- End piece of an air tool's swivel: takes the hose plug and turns on a hollow pivot.
- Datum: the pivot's axis.
- Pivot: 12.38 mm across, 19.3 mm long between a 19 mm square shoulder and a 15 mm cap. Two O-rings 10 x 1.5 lie 6.3 mm each side of its middle and are pushed in with it. Air at 6.3 bar comes out between them.
- Hose plug: 1/4-18 NPT male, square to the pivot. It is often changed, and tightened with a spanner.
- The hose may tug with 150 N in any direction.
- The mouth should stay within 30 mm of the datum, to keep the tool short.
- It must turn fully, with enough friction to stay put.
- Damp, oily, dusty shop air.
- Annual quantity: 6,000.

Pivot and plug cross at right angles, so I start from 19 mm square 6061 bar: the square end takes the 12.5 mm eye, and the other end is turned to 18 mm round for the thread.

Length adds up from the eye. Its relief reaches 6.75 mm from the axis, 3.75 mm of metal follows, then 14.5 mm of drilled depth for a 10.5 mm NPT thread. That puts the mouth at 25 mm. The wall outside the thread is 2.1 mm.

A 5 mm hole joins thread and eye. Its edge would nick an O-ring pushed past it, so the eye opens to 13.5 mm there, wider than the free ring, with 30 degree ramps to squeeze the ring again. The eye's mouths are countersunk for the same reason. At 19 mm wide, the eye has 0.3 mm of end play on the pivot.

CAD program (CadQuery, mm):

```python
"""Swivel socket."""

from math import radians, sqrt, tan
import cadquery as cq

NPT_D = 13.72
NPT_CORE, NPT_DEPTH, NPT_DRILLED = 11.1, 10.5, 14.5  # its tap drill and depths
WIDE_GLAND_D = 12.5
LEAD_IN_ANGLE = 30
BLOCK = 19
BLOCK_END = 10.2
DOME_H = 11.5
DOME_R = 26
SOCKET_D, SOCKET_END = 18, 25
SPIGOT_HOLE = 5
EYE_MOUTH = 13.5
EYE_RELIEF_L = SPIGOT_HOLE + 0.6  # a relief in the eye, in which the first O-ring to go in passes the port untouched


def dome_point(y):
    return DOME_R - DOME_H - sqrt(DOME_R**2 - y**2), y


# Square bar with a domed end and turned corners, and the round socket behind it
socket = (
    cq.Workplane("XY")
    .moveTo(-DOME_H, 0)
    .lineTo(SOCKET_END, 0)
    .lineTo(SOCKET_END, SOCKET_D / 2 - 1)
    .lineTo(SOCKET_END - 1, SOCKET_D / 2)
    .lineTo(BLOCK_END, SOCKET_D / 2)
    .lineTo(BLOCK_END, BLOCK / 2 - 0.2)
    .lineTo(BLOCK_END - 2, 14)
    .lineTo(*dome_point(14))
    .threePointArc(dome_point(7), (-DOME_H, 0))
    .close()
    .revolve(360, (0, 0, 0), (1, 0, 0))
    .intersect(cq.Workplane("XY").box(2 * DOME_R, BLOCK, BLOCK))
)

# Bored across for a spigot and relieved round the port
for side in (">Z", "<Z"):
    socket = socket.faces(side).workplane(origin=(0, 0, 0)).cskHole(WIDE_GLAND_D, EYE_MOUTH, 90)

r, half = EYE_MOUTH / 2, EYE_RELIEF_L / 2
ramp = half + (r - WIDE_GLAND_D / 2) / tan(radians(LEAD_IN_ANGLE))
relief = (
    cq.Workplane("XZ")
    .polyline([(0, -ramp), (WIDE_GLAND_D / 2, -ramp), (r, -half), (r, half), (WIDE_GLAND_D / 2, ramp), (0, ramp)])
    .close()
    .revolve(360, (0, 0, 0), (0, 1, 0))
)
socket = socket.cut(relief)

# Port and socket thread
for diameter, depth in (
    (SPIGOT_HOLE, SOCKET_END),
    (NPT_CORE, NPT_DRILLED),
    (NPT_D, NPT_DEPTH),  # 1/4-18 NPT, cut tapered but drawn parallel
):
    socket = socket.faces(">X").workplane(origin=(0, 0, 0)).hole(diameter, depth)

result = socket
```
